In an 80 mm bore at 8 bar, this double-acting piston drives and guides a carriage through a fork 116 mm long with a gap of 24 mm, on two 16 mm steel dowels that carry up to 10.7 kN each. From its middle (x) and the bore axis (z), the dowels lie at x ±40, z -3; guide rings of 74.6 mm inside diameter and 30 mm width at x ±127; cup seals of 68 mm inside diameter from x ±147.5 outward, 8.4 mm long, each with a 5.8 mm tab on top; and end stops meet it at x ±162.5. Fixed 30 mm spigots enter both ends as far as x ±71.5 through 30 × 40 × 7 mm lip seals. Band shoes 23.7 mm wide stand on top at z 23 as far as x ±143.8, with 4.1 mm pegs at x ±20 and ±56, and two magnets of 25 × 15 × 10 mm sit at x 82, one on each side. Up to 60 °C; 600 a year.

Guide loads from both ends must reach two dowels near the middle, so the piston is one 325 mm bar of 6061-T6 and not two heads on a link. It is turned one half at a time, then milled.

The middle is milled to a 23.6 mm tongue for the fork. Its dowel holes are reamed to 15.97 mm together with the fork's, for a press fit that survives 60 °C. At 10.7 kN they bear about 30 MPa.

The body is 76 mm across and the lands 79 mm, so the metal stays clear of the bore. Each end is bored 32 mm for the spigot, down to x 67.5: 4 mm beyond its tip, with 9.3 mm of metal left to the tongue's shoulder. That wall separates the two chambers from the middle.

The shoes stand in a trough 24 mm wide, whose floor is 7 mm above the spigot's bore. Side pockets hold the magnets, and a notch at each seal groove holds the tab.

CAD program (build123d, mm):

```python
"""Piston. One bar from seal to seal, so that the guide rings' loads reach the yoke through two far-apart dowels."""

import math
from build123d import *

BORE = 80
BARREL_LENGTH = 430
BARREL_END = BARREL_LENGTH / 2
STROKE, OVERRUN = 75, 4
CUSHION_LENGTH = 83  # sealed travel; it is longer than the stroke, so the spigots never leave their lip seals
LEAD_IN, EDGE_BREAK, DRILL_POINT = 0.5, 0.3, 140
WEB_END = 58
FORK_IN = 24
FORK_OUT = 50
BOSS_LENGTH = 10
SPIGOT_NOSE = (28, 4)  # tip and length of its lead-in
DAMPER_THICK = 5
PISTON_FACE = BARREL_END - BOSS_LENGTH - DAMPER_THICK - STROKE / 2
PISTON_BODY, PISTON_LAND, PISTON_NOSE = 76, 79, 72
TONGUE, SHOULDER_X = FORK_IN - 0.4, WEB_END + 0.2
DOWEL, DOWEL_X, DOWEL_Z = (16, FORK_OUT), 40, -3
DOWEL_HOLE = DOWEL[0] - 0.03
RING_X = 127
RING_WIDTH = 30
RING_SEAT = 74.6
SEAL_X = 147.5
SEAL_WIDTH = 9
SEAL_SEAT = 68
SEAL_TAB, SEAL_TAB_Z = (2.8, 5.8, 3.2), 36.5  # on the seal's heel; it keeps the seal from turning in its groove
SEAL_NOTCH = (SEAL_TAB[1] + 0.2, SEAL_TAB_Z - SEAL_TAB[2] / 2 - 0.2)  # width and floor
CUSHION_BORE, CUSHION_MOUTH, CUSHION_GROOVE, CUSHION_WALL, CUSHION_LIP = 32, 36, (40, 7.5), 2.5, 4
SPIGOT_TIP = -(BOSS_LENGTH + DAMPER_THICK + CUSHION_LIP + CUSHION_LENGTH + SPIGOT_NOSE[1])
CUSHION_FLOOR = BARREL_END + SPIGOT_TIP - STROKE / 2 - OVERRUN
TROUGH, TROUGH_END, TROUGH_Z, TROUGH_CORNER = 24, SEAL_X - 3, 23, 4.5  # holds the two band shoes
SHOE_PEG_X = (20, 56)
SHOE_PEG_HOLE = (4, 5.5)
MAGNET, MAGNET_AT, MAGNET_PLAY, MAGNET_CORNER = (25, 15, 10), (82, 17.5, 17.5), 0.1, 4.5
ABOVE = (Align.CENTER, Align.CENTER, Align.MIN)
SIDES = (1, -1)


def tan(degrees):
    return math.tan(math.radians(degrees))


def both_sides(points):
    """A half outline and its mirror image."""
    return [*points, *[(-u, v) for u, v in reversed(points)]]


def polygon(points, mode=Mode.ADD):
    """Draws the points in the open sketch, anticlockwise whichever way they are listed."""
    area = sum(a[0] * b[1] - a[1] * b[0] for a, b in zip(points, [*points[1:], points[0]]))
    return Polygon(*(points if area > 0 else points[::-1]), align=None, mode=mode)


def facing(origin, normal):
    return Plane(origin=origin, z_dir=normal)


def turned(points, axis=Axis.Z):
    """A round body: points are (radius, z) about Z, or (x, radius) about X."""
    with BuildPart() as body:
        with BuildSketch(Plane.XZ):
            polygon(points)
        revolve(axis=axis)
    return body.part


def drilled(d, depth, lead=0.0, point=DRILL_POINT):
    """A hole from z = 0 down, with its lead-in and the drill's point."""
    return turned([(0, 1), (d / 2 + lead, 1), *[(d / 2 + lead, 0)] * (lead > 0), (d / 2, -lead), (d / 2, -depth), (0, -depth - d / 2 / tan(point / 2))])


def piston_profile():
    """The outside of one half of the piston as (x, radius), from its face inward."""
    ring_in, ring_out = RING_X - RING_WIDTH / 2 - 0.1, RING_X + RING_WIDTH / 2 + 0.1
    return [(PISTON_FACE, PISTON_NOSE / 2 - 1), (PISTON_FACE - 1, PISTON_NOSE / 2), (SEAL_X + SEAL_WIDTH, PISTON_NOSE / 2), (SEAL_X + SEAL_WIDTH, SEAL_SEAT / 2),
            (SEAL_X, SEAL_SEAT / 2), (SEAL_X, PISTON_LAND / 2), (ring_out, PISTON_LAND / 2), (ring_out, RING_SEAT / 2), (ring_in, RING_SEAT / 2), (ring_in, PISTON_BODY / 2)]


groove = PISTON_FACE - CUSHION_WALL
cushion = [(CUSHION_FLOOR, 0), (CUSHION_FLOOR, CUSHION_BORE / 2), (groove - CUSHION_GROOVE[1], CUSHION_BORE / 2), (groove - CUSHION_GROOVE[1], CUSHION_GROOVE[0] / 2),
           (groove, CUSHION_GROOVE[0] / 2), (groove, CUSHION_MOUTH / 2), (PISTON_FACE - LEAD_IN, CUSHION_MOUTH / 2), (PISTON_FACE, CUSHION_MOUTH / 2 + LEAD_IN)]
with BuildPart() as piston:
    add(turned(both_sides([*cushion, *piston_profile()]), Axis.X))
    # Tongue for the yoke's fork, with two dowel holes
    with Locations(*[(0, side * (TONGUE + BORE) / 2, 0) for side in SIDES]):
        Box(2 * SHOULDER_X, BORE, BORE, mode=Mode.SUBTRACT)
    with Locations(*[facing((way * DOWEL_X, side * TONGUE / 2, DOWEL_Z), (0, side, 0)) for way in SIDES for side in SIDES]):
        add(drilled(DOWEL_HOLE, TONGUE / 2, LEAD_IN, 180), mode=Mode.SUBTRACT)
    # Trough for the band shoes, with holes for their pegs and a notch for each seal's tab
    with BuildSketch(Plane.XY.offset(TROUGH_Z)):
        RectangleRounded(2 * TROUGH_END, TROUGH, TROUGH_CORNER)
    extrude(amount=BORE / 2, mode=Mode.SUBTRACT)
    with Locations(*[(way * x, 0, TROUGH_Z) for x in SHOE_PEG_X for way in SIDES]):
        add(drilled(*SHOE_PEG_HOLE, EDGE_BREAK), mode=Mode.SUBTRACT)
    with Locations((0, 0, SEAL_NOTCH[1])):
        Box(2 * SEAL_X, SEAL_NOTCH[0], BORE / 2, align=ABOVE, mode=Mode.SUBTRACT)
    # A pocket on each side for a magnet
    for side in SIDES:
        with BuildSketch(Plane.XZ.offset(side * MAGNET_AT[1])):
            with Locations((MAGNET_AT[0], MAGNET_AT[2])):
                RectangleRounded(MAGNET[0] + 2 * MAGNET_CORNER, MAGNET[1] + 2 * MAGNET_PLAY, MAGNET_CORNER)
        extrude(amount=side * BORE / 2, mode=Mode.SUBTRACT)

result = piston.part
```
